Lid for the spinning hub of a small flying toy. Heights run from the toy's underside, angles from the motor's side.

- Lies in a bore of radius 13.15, flush at 34.2, on three posts with tops at 32.4, radius 11.4, at 75°, 195° and 315°; 1.2 mm screws with 2.3 mm heads.
- Carries a 5 × 1.5 mm bearing from 33 up, entered from above, round a 1.98 mm spindle.
- Steadies an 8 mm motor, 7.04 off axis, top at 32; stops it rising and lets two leads out.
- Holds down a circuit board, top at 30.2, near radius 12.
- Closes wall notches over a socket (270°, 8.2 wide, top 32.85), a slider (135°, 5.3 wide, top 32.5) and leads (206°, but with its middle 0.7 to the side of that radius, toward 270°; 1.8 wide, to 32.6). The widths are at the notches' sills; from there they widen upward by 1° a side.
- Admits cooling air to the motor; shows a lamp at x 5, y −8.7.
- A finger cap stands still above 35.
- 200,000 a year.

One moulding can do all these jobs if everything on it points straight up or down, so I make it in ABS from a simple two-part mould.

The plate is 1.2 mm thick and 26.1 mm across, which leaves 0.1 mm all round in the bore. A thicker boss in the middle holds the bearing on six crush ribs. Three feet stand on the posts, and recesses sink the screw heads so that they stay clear of the cap.

Two jaws reach 1 mm down over the motor's end with 0.15 mm of play. The gaps between them pass air and leads, and a small pin stops 0.15 mm above the can. Four more pins reach the board near its edge. Tongues at the plate's edge close the notches with 0.15 mm a side.

A 3.6 × 11 mm window lies over the motor for air, and a 2.2 mm hole over the lamp.

The model, in build123d:

```python
"""Hub cover."""

from functools import cache
from math import cos, radians, sin
from build123d import *

WALL = 1
FOOT = (Align.CENTER, Align.CENTER, Align.MIN)
HEAD = (Align.CENTER, Align.CENTER, Align.MAX)
VANES = 8
VANE_AT = 26
TOWER_R = 14.2
TOWER_Z = (13.8, 34.2)
TOWER_BORE = (12.88, 13.15)
TOWER_TOP_R = 14.13
TUBE_BORE_R = 1.15
POSTS, POSTS_AT, POST_R, POST_D, POST_TOP = 3, 75, 11.4, 2.9, 32.4
LEDGES_AT, LEDGE_R = (55, 245, 295), 12  # under the board
PINS_AT = (*LEDGES_AT, 176)  # of the cover, on the board
SOCKET_AT, NOTCH_W = 270, 8.2  # notch for a micro-USB B socket
SWITCH_AT = 135
LIGHT_AT = VANE_AT + 4 * 360 / VANES
WIRE_SLOT_Y, WIRE_SLOT_W, WIRE_SLOT_Z = 0.7, 1.8, (30.6, 32.6)  # for the light strip's leads
CLEAR_D = 1.3
RECESS_D = 2.5
BEARING_D = 5
BEARING_W = 1.5
SEAT_BOSS_R, SHOULDER_D = 3.65, 3.8
SEAT_PLAY, SEAT_CRUSH, SEAT_RIBS, SEAT_RIB_R = 0.09, 0.1, 6, 0.2
UPPER_BEARING_Z = 33
MODULE = 0.3
CENTRE_PLAY = 0.05
WHEEL_TEETH = 36
PINION_TEETH = 10
PINION_SHIFT = 0.3
MOTOR_X = MODULE * ((WHEEL_TEETH + PINION_TEETH) / 2 + PINION_SHIFT) + CENTRE_PLAY
MOTOR_D = 8
MOTOR_L = 16
MOTOR_Z = 16
MOTOR_TOP = MOTOR_Z + MOTOR_L
COLLAR_PLAY, COLLAR_REACH, COLLAR_GAP, COLLAR_LEADS_Y = 0.15, 1, 4.4, 1.2
COVER_T, COVER_PLAY, COVER_LEAD_IN, COVER_SCREW_Z, TONGUE_PLAY = 1.2, 0.1, 0.3, 33.45, 0.15  # sunk flush in the tower
COVER_Z, COVER_R = TOWER_Z[1] - COVER_T, TOWER_BORE[1] - COVER_PLAY
WINDOW, LAMP_D = (3.6, 11), 2.2  # air inlet over the motor; hole over the charging lamp, which is seen through the cap's slots
BOARD_T = 0.8
BOARD_Z = 29.4
BOARD_TOP = BOARD_Z + BOARD_T
LAMP = (5, -8.7)
SOCKET_H = 2.4
SOCKET_FLARE = 0.25
THROW = 1.5
SLIDER_W = 3.4
SLIDER_H = 2.2
SLIDER_PLAY = 0.1
SLIDER_Z = BOARD_TOP + SLIDER_PLAY
NOTCHES = [(SOCKET_AT, 0, NOTCH_W, BOARD_TOP - SOCKET_FLARE - TONGUE_PLAY, BOARD_TOP + SOCKET_H + SOCKET_FLARE + TONGUE_PLAY),
           (SWITCH_AT, 0, SLIDER_W + THROW + 0.4, SLIDER_Z - 0.25, SLIDER_Z + SLIDER_H + 0.2),
           (LIGHT_AT, WIRE_SLOT_Y, WIRE_SLOT_W, *WIRE_SLOT_Z)]


def polar(r, angle, z=0):
    return (r * cos(radians(angle)), r * sin(radians(angle)), z)


def turned(*profile):
    """A body of revolution about the centre line from its (r, z) corners."""
    with BuildPart() as body:
        with BuildSketch(Plane.XZ):
            Polygon(*profile, align=None)
        revolve(axis=Axis.Z)
    return body.part


def ribbed_seat(d, depth, play=SEAT_PLAY, crush=SEAT_CRUSH, draft=0):
    """The room of a seat for a part of diameter d, from its floor at z = 0 up to its mouth: crush ribs and a lead-in."""
    r = d / 2 + play
    with BuildPart() as room:
        with BuildSketch():
            Circle(r)
        extrude(amount=depth, taper=-draft)
        with PolarLocations(d / 2 - crush + SEAT_RIB_R, SEAT_RIBS, 180 / SEAT_RIBS):
            Cylinder(SEAT_RIB_R, depth, align=FOOT, mode=Mode.SUBTRACT)
        with Locations((0, 0, depth)):
            Cone(r - 0.25, r + 0.1, 0.4, align=HEAD)
    return room.part


@cache
def make_hub_cover():
    top, boss_top, boss_bottom = TOWER_Z[1], UPPER_BEARING_Z + BEARING_W, UPPER_BEARING_Z - COVER_T
    plate = turned((TUBE_BORE_R, boss_bottom), (SEAT_BOSS_R - 0.45, boss_bottom), (SEAT_BOSS_R, COVER_Z), (COVER_R - COVER_LEAD_IN, COVER_Z), (COVER_R, COVER_Z + COVER_LEAD_IN),
                   (COVER_R - 0.02, top), (SEAT_BOSS_R + 0.3, top), (SEAT_BOSS_R, boss_top), (SHOULDER_D / 2, boss_top), (SHOULDER_D / 2, UPPER_BEARING_Z - 0.15),
                   (TUBE_BORE_R, UPPER_BEARING_Z - 0.15))
    bore_r, mouth, bearing_seat = MOTOR_D / 2 + COLLAR_PLAY, MOTOR_TOP - COLLAR_REACH, ribbed_seat(BEARING_D, BEARING_W)
    with BuildPart() as collar:
        add(turned((bore_r, mouth + 0.3), (bore_r + 0.2, mouth), (bore_r + WALL, mouth), (bore_r + WALL + 0.04, COVER_Z), (bore_r, COVER_Z)))
        with Locations((0, 0, COVER_Z)):
            Box(COLLAR_GAP, 2 * MOTOR_D, 3, align=HEAD, mode=Mode.SUBTRACT)
        with Locations((0, COLLAR_LEADS_Y, COVER_Z)):
            Box(MOTOR_D, MOTOR_D, 3, align=(Align.MIN, Align.MIN, Align.MAX), mode=Mode.SUBTRACT)
    with BuildPart() as cover:
        add(plate)
        with Locations((0, 0, UPPER_BEARING_Z)):
            add(bearing_seat, mode=Mode.SUBTRACT)
        # Tongues that close the tower's notches
        for angle, y, width, _, head in NOTCHES:
            with BuildSketch(Plane.XY.offset(head).rotated((0, 0, angle))):
                Circle(TOWER_TOP_R - 0.04)
                Circle(COVER_R - 0.4, mode=Mode.SUBTRACT)
                with Locations((TOWER_R, y)):
                    Rectangle(6, width + 0.1 - 2 * TONGUE_PLAY, mode=Mode.INTERSECT)
            extrude(amount=top - head)
        # Two jaws that steady the motor's top, with air and leads passing between them, and a pin that keeps it from rising
        with Locations((MOTOR_X, 0)):
            add(collar.part)
        with Locations((MOTOR_X, 0, MOTOR_TOP + COLLAR_PLAY)):
            Cylinder(bore_r - 0.02, 1, align=HEAD, mode=Mode.SUBTRACT)
        with Locations((MOTOR_X + bore_r - 0.5, 0, COVER_Z)):
            Cone(0.75, 0.8, COVER_Z - MOTOR_TOP - COLLAR_PLAY, align=HEAD)
        # Pins that hold the board down
        with Locations(*(polar(LEDGE_R + 0.05, a, COVER_Z) for a in PINS_AT)):
            Cone(0.5, 0.6, COVER_Z - BOARD_TOP, align=HEAD)
        # Feet on the posts, under the screws' recesses
        with PolarLocations(POST_R, POSTS, POSTS_AT):
            with Locations((0, 0, COVER_Z + COVER_LEAD_IN)):
                Cylinder(POST_D / 2 + 0.1, COVER_Z + COVER_LEAD_IN - POST_TOP, align=HEAD)
            with Locations((0, 0, COVER_SCREW_Z)):
                Cylinder(RECESS_D / 2, 1, align=FOOT, mode=Mode.SUBTRACT)
                Box(2, RECESS_D - 0.2, 1, align=(Align.MIN, Align.CENTER, Align.MIN), mode=Mode.SUBTRACT)
                Cylinder(CLEAR_D / 2, 2, align=HEAD, mode=Mode.SUBTRACT)
        with BuildSketch(Plane.XY.offset(COVER_Z)):
            with Locations((MOTOR_X, 0)):
                RectangleRounded(*WINDOW, 0.8)
            with Locations(LAMP):
                Circle(LAMP_D / 2)
        extrude(amount=COVER_T, mode=Mode.SUBTRACT)
    return cover.part


result = make_hub_cover()
```
